Two equal covers close the ends of a worm's tunnel in an aluminium gear housing. Each holds one sealed ball bearing in place.

- Tunnel bore 32 mm. The bearing, 12 x 32 x 10 with an inner ring 18.4 mm across, lies with its face 4 mm below the housing face.
- Four M4 threads in the housing, on a 28 mm square about the worm's axis.
- The flat round the bore reaches 20 mm above the axis, 21 mm below it and at least 20 mm to each side.
- At one end a 12 mm shaft passes through. A gear 42 mm across turns with it, its near face 5.5 mm from the housing face.
- Worst thrust from the worm: 2 kN, either way.
- End float is set by shims elsewhere.
- 400 a year.

Only the outer ring may be touched, so the cap has a ring-shaped spigot, 31.9 mm outside and 25 mm inside. It reaches 4 mm into the tunnel, down to the bearing. The inner ring, at 18.4 mm, turns free of it, and the spigot also centres the cap.

The thrust puts 2,000 / 4 = 500 N on each M4 screw, which is light. The plate can be 4 mm thick, and that leaves 1.5 mm to the gear. The gear sweeps over the screws, so their heads are countersunk flush.

The outline is 40 mm square with 4 mm corners, which fits the flat at both ends. A 13 mm hole clears the shaft by 0.5 mm a side; keeping it at the other end too makes one part serve both.

I mill it from 6061: spigot side first, then turned over for facing and countersinks.

The model, in CadQuery:

```python
"""Bearing cap."""

import cadquery as cq

WORM_BEARING = (12, 32, 10, 18.4)
WORM_SEATS = (-30, 32)
CASE_HALF = 46
CAP, CAP_T2, CAP_PITCH, CAP_BORE = 40, 4, 28, 13
CAP_REACH = CASE_HALF - WORM_SEATS[1] - WORM_BEARING[2]
CLEAR = {2: 2.4, 3: 3.4, 4: 4.5, 5: 5.5, 6: 6.6, 8: 9}
SINK = 2.24


def turned(outline):
    """A solid revolved about z, from the (diameter, z) corners of its half section."""
    return (
        cq.Workplane("XZ")
        .polyline([(d / 2, z) for d, z in outline])
        .close()
        .revolve(360, (0, 0, 0), (0, 1, 0))
    )


reach, spigot = CAP_REACH, WORM_BEARING[1] - 0.1
cap = (
    cq.Workplane("XY")
    .box(CAP, CAP, CAP_T2, centered=(True, True, False))
    .edges("|Z")
    .fillet(4)
    .union(turned([(25, 0), (25, -reach), (spigot - 1, -reach), (spigot, 0.5 - reach), (spigot, 0)]))
)
cap = cap.faces(">Z").workplane(origin=(0, 0, CAP_T2)).hole(CAP_BORE)

# clearance holes with the countersink of ISO 10642
cap = (
    cap.faces(">Z")
    .workplane(origin=(0, 0, CAP_T2))
    .rarray(CAP_PITCH, CAP_PITCH, 2, 2)
    .cskHole(CLEAR[4], SINK * 4, 90)
)

result = cap
```
